In a mains-powered monitor, the power key and the mains switch are kept apart for safety, and this part carries the push between them. Distances are behind the front plane, on the key's axis. The key's stem ends at 20 mm in a flat ring, 2.8 mm inside and 6 mm outside diameter. A wall from 30 to 33.5 mm has a 4.6 mm guide hole.

The switch's plunger is 3.3 mm square, and its front end lies at 52 mm. The switch's housing begins at 62 mm and must not be touched. The stroke is 3 mm at 5 N. The part must stay on the plunger when the front of the monitor is taken off, and it must insulate. Flame class V-0 is required, and 20,000 are needed a year.

Insulation and a push of only 5 N point to plastic, so this is a single ABS V0 moulding, 37 mm long. Its front is a round rod that tapers from 4.3 mm to about 3.7 mm. The end is wider than the 2.8 mm hole in the key's stem, so it bears on the ring, and the rod runs freely in the 4.6 mm guide. At the thin end only the part outside the key's hole carries the push, 10.6 - 6.2 = 4.4 mm², and the stress there is 5 / 4.4 = 1.1 MPa.

The rear is a 7 mm square head with a socket 5 mm deep. The socket is 3.5 mm square, with a small rib on each wall. Opposite ribs stand 3.1 mm apart, so the 3.3 mm plunger crushes them by 0.2 mm and holds the shaft without glue or a screw.

The head ends at 57 mm. Pushed in by 3 mm, it still stops 2 mm short of the switch's housing.

CAD program (CadQuery, mm):

```python
"""Switch shaft."""

import math
import cadquery as cq

DRAFT = 0.6
RIB, GRIP, SOCKET_PLAY = 0.3, 0.2, 0.2  # crush ribs in the socket: radius, and what the plunger takes off an opposite pair; then the socket's play over the plunger
STEM_Y = 20
PLUNGER_Y = 52
PLUNGER = 3.3


def depth(y):
    """The sketch plane at depth y, seen from the front."""
    return cq.Workplane("XZ", origin=(0, y, 0))


def square_socket(across):
    rib = (across - GRIP) / 2 + RIB
    return (
        cq.Sketch()
        .rect(across + SOCKET_PLAY, across + SOCKET_PLAY)
        .push([(rib, 0), (0, rib), (-rib, 0), (0, -rib)])
        .circle(RIB, mode="s")
    )


head_y = PLUNGER_Y - 2
stem_r = 4.3 / 2
tip_r = stem_r - (head_y - STEM_Y) * math.tan(math.radians(DRAFT))

stem = (
    cq.Workplane("XY")
    .polyline([(0, STEM_Y), (tip_r, STEM_Y), (stem_r, head_y), (0, head_y)])
    .close()
    .revolve(360, (0, 0, 0), (0, 1, 0))
)
head = (
    depth(PLUNGER_Y + 5)
    .placeSketch(cq.Sketch().rect(7, 7).vertices().fillet(1))
    .extrude(7, taper=DRAFT)
)
socket = depth(PLUNGER_Y).placeSketch(square_socket(PLUNGER)).extrude(-5)

result = stem.union(head).cut(socket)
```
